- 1,000 a year, each sealing the filler cap of a pesticide tank on a drone.
- It lies between the rim of the neck and a flat lid, both 126 mm outside.
- A strainer hangs in the neck, with 0.3 mm of play all round. Its rim lies on the neck's, 113 mm across and 2.6 mm thick, inside the seal.
- Round the lid's underside the cap's screw ring has an undercut of 134.2 mm diameter, 4.5 mm high. Below that its bore is 128 mm.
- Tightened by hand to 2.5 N m, the cap presses with about 90 N, and 2.8 mm should then remain between neck and lid.
- The neck is moulded and not machined, so its rim is uneven.
- The seal must come away with the cap and not fall into the tank.
- Opened many times a day, in sun and dust.

90 N is little for a ring this size, and the rim is uneven, so the seal must be soft and thick. I use closed-cell foam 4 mm thick. It goes down to 2.8 mm, a squeeze of 30%, which leaves enough spring to follow the rim.

The bore is 117 mm, 2 mm clear of the strainer's rim all round as long as both are centred. From there to the neck's edge at 126 mm it seals on a band 4.5 mm wide. That is 1,720 mm², so 90 N gives 0.052 N/mm². I choose a foam that goes down by 30% at this pressure. One that does so at 0.04 N/mm² would need only about 69 N, and 90 N would take it further, toward the lid's hard stop.

Outside I let it run on to 134 mm. This edge tucks into the ring's undercut and can't drop through the 128 mm bore below, so the gasket lifts off with the cap.

Both diameters also keep the foam from being caught between the lid and its hard stop, the strainer's rim. The gasket has 0.1 mm of play in the undercut, the cap 1 mm on the neck and the strainer 0.3 mm, 1.4 mm in all, which the clearance of 2 mm covers. With an outside of 132 mm and a bore of 114 mm, the play would be 2.4 mm and the clearance 0.5 mm. The foam could then lie up to 1.9 mm over the rim, hold the lid up and let the tank leak.

It is a plain flat ring, cut from sheet with a steel-rule die.

CAD program (CadQuery, mm):

```python
"""Cap gasket."""

import cadquery as cq

CAP_GASKET = (117, 134, 4)  # foam that goes down by 30% at 0.052 N/mm2, tucked into the relief of the cap's thread, and squeezed to 2.8 by 90 N or 2.5 N m

bore, outside, thickness = CAP_GASKET
gasket = cq.Workplane("XY").circle(outside / 2).circle(bore / 2).extrude(thickness)

result = gasket
```
